A motor's cable connector can be turned by hand, 100° one way and 200° the other. Five leads run down through it to plugs on circuit boards. Turning the connector must twist only the leads above this piece, never pull at the plugs below.

Depths are from the connector's mounting face. Positions are (across, along) in mm from the swivel's axis, where along is positive toward the motor's rear.
- Opening in the aluminium cover: 20 mm across, open from above before the connector is fitted.
- The connector's spigot ends 3 mm deep.
- The top of the supply plug lies 16.5 mm deep and should be kept from working out.
- Leads: two of 2.6 mm at (±3.6, -0.6), two of 2.2 mm at (±2.8, -6) and one of 1.8 mm at (0, -6.6). They already have their plugs on.

Leads must not chafe on the cover. Volume: 5,000 a year.

The piece must grip wires without cutting them and stay put in a plain hole. Moulded silicone does both.

It is a cup, 13.5 mm long, which exactly fills the depth between the connector's spigot and the supply plug. The connector holds it down, and its floor holds the plug in.

The outside is 20.2 mm, a light press in the 20 mm opening that resists turning. The first millimetre tapers from 19.2 mm to start it. The 17.6 mm bore leaves a 1.3 mm lining between the leads and the metal.

The floor is 3 mm thick and has five holes, each 0.3 mm smaller than its lead: 2.3, 1.9 and 1.5 mm. The silicone must give way by 12 to 17% of the lead's diameter, and so it squeezes the lead all round. A hole of the lead's own size would leave almost no grip, and a twisted lead could still pull at its plug. Plugs cannot pass such holes, so each lead is pushed in sideways through a slit. The five slits are cut with a blade after moulding, each from its hole straight out through the floor's edge and up the wall's whole height. If they stopped at the floor, the wall would bar the way to a lead with its plug on. The opening then holds them shut. Above the floor, 10.5 mm of open cup and the connector itself give the leads free length in which to twist.

The model, in FreeCAD:

```python
"""Lead sleeve. A cup under the connector's base; each lead is pushed into its floor through a slit.

Z counts up toward the connector from the floor's underside, which lies 16.5 mm below the connector's mounting face. X is across, Y along.
"""

import math

import FreeCAD as App
import Part
from FreeCAD import Vector

SWIVEL_AT = 123.1
BLOCK_HOLE = 20
SLEEVE_BORE, SLEEVE_L, SLEEVE_FLOOR = 17.6, 13.5, 3  # lines the opening; its floor grips the leads against the swivel's twist and holds the supply plug down
SUPPLY_WIRE = 2.6
QUAD_WIRE = 2.2
SAFETY_WIRE = 1.8
GRIP = 0.3  # each hole is this much smaller than its lead
SLIT_W = 0.1  # only to show the slits: they are cut with a blade after moulding, which takes nothing out
QUAD_AT, SAFETY_AT = (2.8, -6), (0, -6.6)  # where they pass the sleeve's floor
BOARD_T = 1.6
CONTROL_AT, STANDOFF_L = 109, 16
POWER_AT = CONTROL_AT + BOARD_T + STANDOFF_L
SUPPLY_PITCH = 7.2

SUPPLY_SIZE = (15.6, 8.2, 18.2, 7, 12)
SUPPLY_LEVEL = POWER_AT - SUPPLY_SIZE[1] / 2


def at(r, z):
    """A point of the half section, which lies on the -Y side, in line with the safety lead's slit."""
    return Vector(0, -r, z)


bore_r, outer_r, corner_r = SLEEVE_BORE / 2, BLOCK_HOLE / 2 + 0.1, 0.6
outline = Part.makePolygon([
    at(bore_r - corner_r, SLEEVE_FLOOR),
    at(0, SLEEVE_FLOOR),
    at(0, 0),
    at(BLOCK_HOLE / 2 - 0.4, 0),
    at(outer_r, 1),
    at(outer_r, SLEEVE_L),
    at(bore_r, SLEEVE_L),
    at(bore_r, SLEEVE_FLOOR + corner_r),
])
inset = corner_r * (1 - math.sqrt(0.5))
corner = Part.Arc(
    at(bore_r, SLEEVE_FLOOR + corner_r),
    at(bore_r - inset, SLEEVE_FLOOR + inset),
    at(bore_r - corner_r, SLEEVE_FLOOR),
).toShape()
section = Part.Face(Part.Wire(outline.Edges + [corner]))
sleeve = section.revolve(Vector(0, 0, 0), Vector(0, 0, 1), 360)

supply_y = SUPPLY_LEVEL - SWIVEL_AT
holes = []
for way in (-1, 1):
    holes.append(Part.makeCylinder((SUPPLY_WIRE - GRIP) / 2, SLEEVE_FLOOR, Vector(way * SUPPLY_PITCH / 2, supply_y, 0)))
    holes.append(Part.makeCylinder((QUAD_WIRE - GRIP) / 2, SLEEVE_FLOOR, Vector(way * QUAD_AT[0], QUAD_AT[1], 0)))
holes.append(Part.makeCylinder((SAFETY_WIRE - GRIP) / 2, SLEEVE_FLOOR, Vector(*SAFETY_AT, 0)))
sleeve = sleeve.cut(holes)

# slits, from each hole straight out through floor and wall
slits = []
for x in (-SUPPLY_PITCH / 2 - BLOCK_HOLE, SUPPLY_PITCH / 2):
    slits.append(Part.makeBox(BLOCK_HOLE, SLIT_W, SLEEVE_L, Vector(x, supply_y - SLIT_W / 2, 0)))
for x, y in ((-QUAD_AT[0], QUAD_AT[1]), QUAD_AT, SAFETY_AT):
    slits.append(Part.makeBox(SLIT_W, BLOCK_HOLE, SLEEVE_L, Vector(x - SLIT_W / 2, y - BLOCK_HOLE, 0)))
sleeve = sleeve.cut(slits)

result = sleeve
Part.show(result)
```
